- The part joins an air cylinder's rod to the end of a pressure roller's axle, and moves up and down with both.
- Datum: the axle's axis.
- Axle seat: 48 mm diameter, 40 mm long. At the other end of the roller a bush of the same outside size sits on a thinner axle; one part should serve both ends.
- Rod: stud M20 × 1.5, 30 mm long, pointing down. Its shoulder stands 230 mm above the datum, in line with the middle of the seat.
- Force: 4.7 kN down, 4.3 kN up, over a stroke of 30 mm.
- Room along the axle: 127 mm at the thicker end, between the roller's end and the block that guides the axle in the machine's side plate; 118 mm at the thinner end, between the outside of the side plate and its guard.
- Number: 16 a year.

Rod and axle lie in one plane, so a flat link with an eye and a threaded end is enough. I cut it by plasma from 40 mm S355 plate, which matches the length of the axle seat, with 3 mm to spare at the top. Then I bore the eye, mill the top square, because the rod's shoulder would not sit flat on a plasma-cut edge, and tap it.

The eye is 90 mm across round a 48 mm bore and leaves 21 mm of wall. From there the sides taper to 40 mm at the top, 230 mm up, where the rod's shoulder lands. The tapped hole is 36 mm deep, so the 30 mm stud never bottoms.

Stress decides nothing. Across the tapped end, 4,700 N / (40 × 40 − 314 mm²) is 3.7 MPa. The sizes come from the seat's length and from leaving sound metal round the bore and the thread. With a 48 mm bore in every link, the bush makes up the difference at the thinner end.

CAD program (OpenSCAD, mm):

```openscad
// Upper nip link.

$fn = 180;

BRIDLE_D = 220;
UPPER_NIP_HEIGHT = 505;  // from the lower roller's axis, NIP_RISE under the axle, up to the cylinder
NIP_GAP = 15;
NIP_LINK_BORE = 48;
NIP_LINK_T = 40;
NIP_RISE = BRIDLE_D + NIP_GAP;

eps = 0.01;

module nip_link(height) {
    top = height - NIP_RISE - 40;

    difference() {
        rotate([90, 0, 0])
            linear_extrude(NIP_LINK_T, center = true)
                difference() {
                    hull() {
                        circle(r = 45);
                        polygon([[0, 0], [20, top], [-20, top]]);
                    }
                    circle(d = NIP_LINK_BORE);
                }

        translate([0, 0, top - 36])
            cylinder(d = 20, h = 36 + eps);
    }
}

nip_link(UPPER_NIP_HEIGHT);
```
